A reversible pump feeds a cylinder through two galleries. This small slide must always join the gallery with the lower pressure to the reservoir, and keep the other one shut off from it.
- It runs in a reamed 8 mm bore in aluminium. Distances are from the middle of that bore.
- The galleries break into the bore between 8.8 and 15.2 mm, one on each side.
- A 4 mm hole in the middle leads to the reservoir.
- Stops stand at 18 mm on each side: the bore's floor, and the nose of a steel plug.
- Pressure up to 7.5 MPa on one side, under 0.8 MPa on the other. Oil alone moves the slide, in any attitude.
- It shifts at every change of load or direction, and leakage must stay small.
- 300 a year.

Oil pressure on the ends can do the shifting, so the slide needs no spring. It is turned from bearing steel, hardened, and both lands are ground in one pass to 7.97 mm, which leaves 0.03 mm in the bore.

The lands are 3 mm long and lie from 6.5 to 9.5 mm on each side, with a 5 mm waist between them. In the middle both galleries are shut off from the reservoir. Moved 4.5 mm by the higher pressure, the waist reaches 11 mm on the far side. It opens 2.2 mm of the low gallery to the reservoir, while the other land keeps the high one shut.

Tips of 5 mm diameter and 4 mm length meet the stops. They hold the land's end at 14 mm, where the gallery still reaches behind it, so the oil can push the slide back. Full pressure on the 50 mm² bore is only about 380 N, which the tips bear easily.

CAD program (OpenSCAD, mm):

```openscad
// Shuttle.

$fn = 96;

running = 0.03;
shuttle_d = 8;
shuttle_waist = 5;
shuttle_land = 3;
shuttle_half = 9.5;
shuttle_tip = 13.5;
shuttle_root = 0.5;
shuttle_land_chamfer = 0.2;
shuttle_tip_chamfer = 0.5;
groove_width = 2 * (shuttle_half - shuttle_land);


// The full section of a turned piece, with chamfered ends.
module turned_section(d, half, edge) {
    r = d / 2;
    polygon([
        [r - edge, -half], [r, -half + edge],
        [r, half - edge], [r - edge, half],
        [-r + edge, half], [-r, half - edge],
        [-r, -half + edge], [-r + edge, -half]
    ]);
}

module shuttle_section() {
    // Round the inner corners at the foot of each land.
    offset(r = -shuttle_root) offset(delta = shuttle_root)
        union() {
            turned_section(shuttle_waist, shuttle_tip, shuttle_tip_chamfer);
            difference() {
                turned_section(shuttle_d - running, shuttle_half, shuttle_land_chamfer);
                square([shuttle_d + 1, groove_width], center = true);
            }
        }
}

module shuttle() {
    rotate_extrude()
        intersection() {
            shuttle_section();
            translate([0, -shuttle_tip - 1])
                square([shuttle_d, 2 * (shuttle_tip + 1)]);
        }
}

shuttle();
```
